Rubber flaps and aprons hang behind a mower deck to turn clippings and small stones down. Something has to hold each one along its upper edge, so that it doesn't tear out at its bolts.

- Rubber: 5 mm thick, 270 mm wide on the flaps and 296 mm on the aprons. Its upper edge is 14 mm above the bolt line.
- Bolts: two M6 with lock nuts, 220 mm apart, through rubber and steel sheet.
- On the flaps the steel behind ends 14 mm below the bolt line. The rubber must be free to bend from there.
- One design should serve both.
- Wet grass and fertiliser; the rubber is a wearing part and is changed in the field.
- 80 a year.

Two bolt heads alone would pull through the rubber, so a flat bar spreads their force along the edge. I cut it by laser from 3 mm S235 and zinc plate it. It comes off each time the rubber is changed, and paint would chip under the bolt heads.

At 260 mm it is 5 mm shorter than the flap at each end, so no steel corner stands past the rubber, and it covers all but 18 mm at each end of the wider apron. It reaches 20 mm beyond each bolt and presses the ends down too.

The width is 24 mm, centred on the bolts. Its edges lie 2 mm inside the rubber's upper edge and 2 mm inside the edge of the steel behind, so the flap bends over that edge and isn't pinched beyond it. Corners are rounded by 3 mm to spare rubber and hands. Two 6.6 mm holes complete it, and it fits either way round.

The model, in FreeCAD:

```python
"""Flap strip."""

import FreeCAD as App
import Part
from FreeCAD import Vector

LEFT, RIGHT = 1, -1
SIDES = (LEFT, RIGHT)
CLEAR = {3: 3.4, 4: 4.5, 5: 5.5, 6: 6.6, 8: 9, 10: 11, 12: 13, 16: 17}
STRIP = (260, 24, 3)
STRIP_SCREW = 110


def flap_sheet(half, top, bottom, t):
    sheet = Part.makeBox(2 * half, top - bottom, t, Vector(-half, bottom, 0))
    corners = [e for e in sheet.Edges if abs(e.Vertexes[0].Z - e.Vertexes[1].Z) > t / 2]
    sheet = sheet.makeFillet(3, corners)
    holes = [Part.makeCylinder(CLEAR[6] / 2, t + 2, Vector(s * STRIP_SCREW, 0, -1)) for s in SIDES]
    return sheet.cut(holes)


length, width, t = STRIP

result = flap_sheet(length / 2, width / 2, -width / 2, t)
Part.show(result)
```
